All control gear of a 230 V machine, about 10 kg and up to 150 mm deep, hangs on one upright panel in the cabinet's base, 20 a year. Two 60 mm wide uprights stand 1,277 mm apart between axes, each with M6 threads 160 mm above and below the panel's middle; 480 mm of height and 1,390 mm of width are free. From the middle, M4 fixings are due at x = -487.5, 12.5, 487.5 with y = ±170 (ducts), x = -312, 82, 482 with y = 0 (rail), x = 550 with y = ±83 (drive), and x = 165, 500 with y = ±115 (cover); a circuit board needs M3 at x = -569, -475, -381 with y = ±12, and an M5 earth point belongs at (450, -80).

The panel spans 1.2 m between its supports, and its back is hard to reach once it is in. It must be stiff and bring its own threads.

Galvanised steel, 2 mm thick, needs no paint, so its surface stays conductive for the earth. The sheet is 1,330 mm wide and 418 mm high over its bends. Along top and bottom, 30 mm flanges fold backward and stiffen it. They are 1,208 mm long and so pass between the uprights with 4.5 mm to spare at each end, while the flat ends lie on the uprights.

Fifteen 5.4 mm holes take self-clinching M4 nuts, six of 4.2 mm take standoffs for the board, and one of 5 mm takes the earth stud. The four fixing holes are 9 mm for M6 screws, which allows 1.5 mm of adjustment each way. The laser cuts them all before folding.

The model, in build123d:

```python
"""Electrical plate. The origin is in the middle of its front face; seen from the front, x points right, y up and z out toward the gear."""

from build123d import *

PX, NX, PY, NY, PZ, NZ = (Vector(v) for v in ((1, 0, 0), (-1, 0, 0), (0, 1, 0), (0, -1, 0), (0, 0, 1), (0, 0, -1)))
BOTH = (-1, 1)
UPRIGHT = (Align.CENTER, Align.CENTER, Align.MIN)
CLINCH_HOLE = 5.4  # self-clinching nut M4
STUD_D = 5
WIDTH = 1400
SKIN, BEND_R = 1.5, 1.5
SIDE_X = WIDTH / 2
POST_W = 90
POST_X = SIDE_X - SKIN - POST_W / 2
BAY_X = POST_X - POST_W / 2
RAIL = 60
CROSS_X = [k * (BAY_X + RAIL / 2) for k in (-1, 0, 1)]
PANEL, PANEL_Z, PANEL_T, PANEL_FLANGE, PANEL_FLANGE_X = (1330, 410), 390, 2, 30, 604
PANEL_SCREW_Z = (230, 550)
DUCT_UP = 170
DUCT_SCREW_X = (-487.5, 12.5, 487.5)
DIN_SCREW_X = (-312, 82, 482)
UNITS = {  # x, width, height, depth
    "mains": (450, 40, 60, 60), "supply breaker": (400, 18, 85, 72), "drive breaker": (375, 18, 85, 72), "computer breaker": (350, 18, 85, 72),
    "supply": (275, 62, 125, 115), "24 V": (200, 62, 60, 60), "relay": (125, 68, 100, 115), "controller": (0, 130, 100, 75),
    "switch": (-200, 210, 100, 60), "drive": (550, 62, 150, 140),
}
DRIVE_SCREW_UP, EARTH_STUD = 83, (450, -80)
HOOD_SPACERS = [(x, s * 115) for x in (165, 500) for s in BOTH]
SPLITTER_X = -475
SPLITTER_HOLES = [(x, y) for x in (-94, 0, 94) for y in (-12, 12)]


def seat(point, up, across=None):
    """The place of a piece whose own z points along up."""
    return Plane(point, x_dir=across, z_dir=up).location


def boss(points, way, d, length, mode=Mode.ADD):
    with Locations(*(seat(p, way) for p in points)):
        Cylinder(d / 2, length, align=UPRIGHT, mode=mode)


def drill(points, way, d, depth):
    boss(points, way, d, depth, Mode.SUBTRACT)


def slab(plane, size, amount, radius=0, at=(0, 0), mode=Mode.ADD):
    """A rectangle with round corners, extruded along the plane's normal."""
    with BuildSketch(plane) as outline:
        with Locations(at):
            RectangleRounded(*size, radius) if radius else Rectangle(*size)
    extrude(outline.sketch, amount, dir=plane.z_dir, mode=mode)


def flange(start, end, out, up, height, t=SKIN, r=BEND_R):
    """A square bend and its leg along the edge start to end of a sheet's outer face; height counts from that face."""
    plane = Plane(start, x_dir=out, z_dir=out.cross(up))
    with BuildSketch(plane) as section:
        with BuildLine():
            RadiusArc((0, 0), (r + t, r + t), -(r + t))
            Polyline((r + t, r + t), (r + t, height), (r, height), (r, r + t))
            RadiusArc((r, r + t), (0, t), r)
            Line((0, t), (0, 0))
        make_face()
    run = Vector(end) - Vector(start)
    extrude(section.sketch, run.length, dir=run.normalized())


def panel_nuts():
    """Self-clinching M4 nuts for the ducts, the rail, the servo drive and the mains cover."""
    return ([(x, s * DUCT_UP) for s in BOTH for x in DUCT_SCREW_X] + [(x, 0) for x in DIN_SCREW_X]
            + [(UNITS["drive"][0], s * DRIVE_SCREW_UP) for s in BOTH] + HOOD_SPACERS)


with BuildPart() as plate:
    slab(Plane.XY, PANEL, -PANEL_T, 5)
    for s in BOTH:
        flange((-PANEL_FLANGE_X, s * PANEL[1] / 2, 0), (PANEL_FLANGE_X, s * PANEL[1] / 2, 0), s * PY, NZ, PANEL_FLANGE, PANEL_T, PANEL_T)
    drill([(s * CROSS_X[2], z - PANEL_Z, 0) for s in BOTH for z in PANEL_SCREW_Z], NZ, 9, PANEL_T)
    drill([(x, y, 0) for x, y in panel_nuts()], NZ, CLINCH_HOLE, PANEL_T)
    drill([(SPLITTER_X + x, y, 0) for x, y in SPLITTER_HOLES], NZ, 4.2, PANEL_T)
    drill([(*EARTH_STUD, 0)], NZ, STUD_D, PANEL_T)

result = plate.part
```
